- Top or bottom flange of a welded I-beam that carries one runway of an overhead crane. 240 a year.
- Web: 120 mm high, 8 mm thick, 3,840 mm long, welded along the flange's centre line.
- The beam is held at two crossings, 3,150 mm apart and centred on its length. At each, a 10 mm pin stands 8 mm up from the plate below, 22 mm to one side of the centre line, and stops the beam from creeping.
- Hanger clips grip both edges of the lower flange. They suit a 10 mm edge, and their toes reach in to 25 mm from the centre line.
- Load: 3.7 kN at mid-span. The beam should sag less than 2 mm.
- Indoors, dry.

The clips set the section. They close on 10 mm, and at 80 mm width their toes hold 15 mm of flange on each side; at 60 mm they would hold only 5 mm. With the given web this makes a beam 140 mm high that sags 1.5 mm under 3.7 kN.

S235 flat bar comes in this section, so the piece is sawn to 3,840 mm, drilled, and painted after welding.

Two 11 mm holes, 3,150 mm apart and 22 mm off centre, take the pins. The 1 mm of play lets the pins enter at both ends of a long welded beam. Each hole starts 16.5 mm from the centre line, clear of the web's weld, and leaves 12.5 mm to the edge. They lie over the supports, where bending is small. Top and bottom flanges are drilled the same, so there is only one piece to stock.

CAD program (CadQuery, mm):

```python
"""Cross flange."""

import cadquery as cq

CLEAR = {3: 3.4, 4: 4.5, 5: 5.5, 6: 6.6, 8: 9, 10: 11, 12: 13.5, 16: 17.5, 20: 22}
SPAN_X = 3150
FLANGE_W = 80
FLANGE_T = 10
CROSS_L = 3840
BEAM_PIN = 10
BEAM_PIN_Y = 22

result = (
    cq.Workplane("XY")
    .box(CROSS_L, FLANGE_W, FLANGE_T, centered=(True, True, False))
    .faces(">Z")
    .workplane(origin=(0, 0, FLANGE_T))
    .pushPoints([(-SPAN_X / 2, BEAM_PIN_Y), (SPAN_X / 2, BEAM_PIN_Y)])
    .hole(CLEAR[BEAM_PIN])
)
```
